- Purpose: take up the play behind the guide rail of a press brake's ram, so that a fitter can reset it with hand tools.
- Datum: the rail's rear face, at the middle of the guide's height.
- The rail is C45 steel, not hardened. A hook on the ram reaches round behind it and leaves a space 11 mm deep, 45 wide and 210 high.
- Three M10 set screws come through the hook from behind, at heights -72, 0 and 72. They push this part toward the rail and are all that holds it.
- Play wanted at the rail: 0.05 mm.
- Motion: it rides with the ram, 120 mm up and down at up to 70 mm/s, two shifts a day.
- A 5 mm hole in the rail, in line with the screws, gives grease. Over the stroke it passes from 42 above the datum to 78 below. The machine's other end is a mirror image.
- Two per machine, 600 a year.

Something behind the rail must wear and be adjustable, and it should not be the rail. A loose strip of tin bronze does both: it runs well on steel with grease, and three screws bring it forward again as it wears.

The strip is 32 x 200 mm and just under 10 thick. In the 11 mm space that leaves 1 mm behind it to move in.

Each screw's tip sits in a pocket 10.2 wide and 4 deep. The pockets keep the strip from being dragged along the rail, so it needs no other fixing.

In front, a grease groove 164 long reaches 82 each way from the middle. The rail's hole never leaves it, whichever end of the strip is up. Between pocket and groove 4.5 mm of bronze remain.

The strip is sawn from flat bar and milled on both faces, because the play depends on a flat front.

The part in build123d (millimetres):

```python
"""Guide gib."""

from build123d import *

GIB_T = 10
HOOK_ZS = (-72, 0, 72)
GREASE_GROOVE_L = 164
CUT = Mode.SUBTRACT
WAY = {"x": (1, 0, 0), "y": (0, 1, 0), "z": (0, 0, 1), "-x": (-1, 0, 0), "-y": (0, -1, 0), "-z": (0, 0, -1)}
CENTRE = [(0, 0)]


def across(axis, where):
    return {"x": Plane.YZ.offset(where), "y": Plane.XZ.offset(-where), "z": Plane.XY.offset(where)}[axis]


def outline(corners):
    """A sketch through corners (u, v) or (u, v, radius)."""
    if sum(a[0] * b[1] - b[0] * a[1] for a, b in zip(corners, [*corners[1:], corners[0]])) < 0:
        corners = corners[::-1]
    with BuildSketch() as sketch:
        Polygon(*[c[:2] for c in corners], align=None)
        for u, v, radius in (c for c in corners if len(c) == 3 and c[2]):
            fillet(sketch.vertices().sort_by_distance((u, v, 0))[0], radius)
    return sketch.sketch


def prism(axis, section, start, end, mode=Mode.ADD):
    section = outline(section) if isinstance(section, list) else section
    extrude(across(axis, min(start, end)) * section, abs(end - start), dir=WAY[axis], mode=mode)


def block(x0, x1, y0, y1, z0, z1, mode=Mode.ADD):
    with Locations(((x0 + x1) / 2, (y0 + y1) / 2, (z0 + z1) / 2)):
        Box(abs(x1 - x0), abs(y1 - y0), abs(z1 - z0), mode=mode)


def boss(axis, d, start, end, places=CENTRE, mode=Mode.ADD):
    with BuildSketch() as rounds:
        with Locations(*places):
            Circle(d / 2)
    prism(axis, rounds.sketch, start, end, mode)


def bore(axis, d, start, end, places=CENTRE):
    boss(axis, d, start, end, places, CUT)


def slots(axis, length, width, angle, start, end, places=CENTRE, mode=CUT):
    with BuildSketch() as ovals:
        with Locations(*places):
            SlotOverall(length, width, rotation=angle)
    prism(axis, ovals.sketch, start, end, mode)


with BuildPart() as gib:
    block(-16, 16, -GIB_T, -0.05, -100, 100)
    slots("y", GREASE_GROOVE_L, 4, 90, -1.5, 0)
    bore("y", 10.2, -GIB_T, 4 - GIB_T, [(0, z) for z in HOOK_ZS])  # the screws' tips carry it

result = gib.part
```
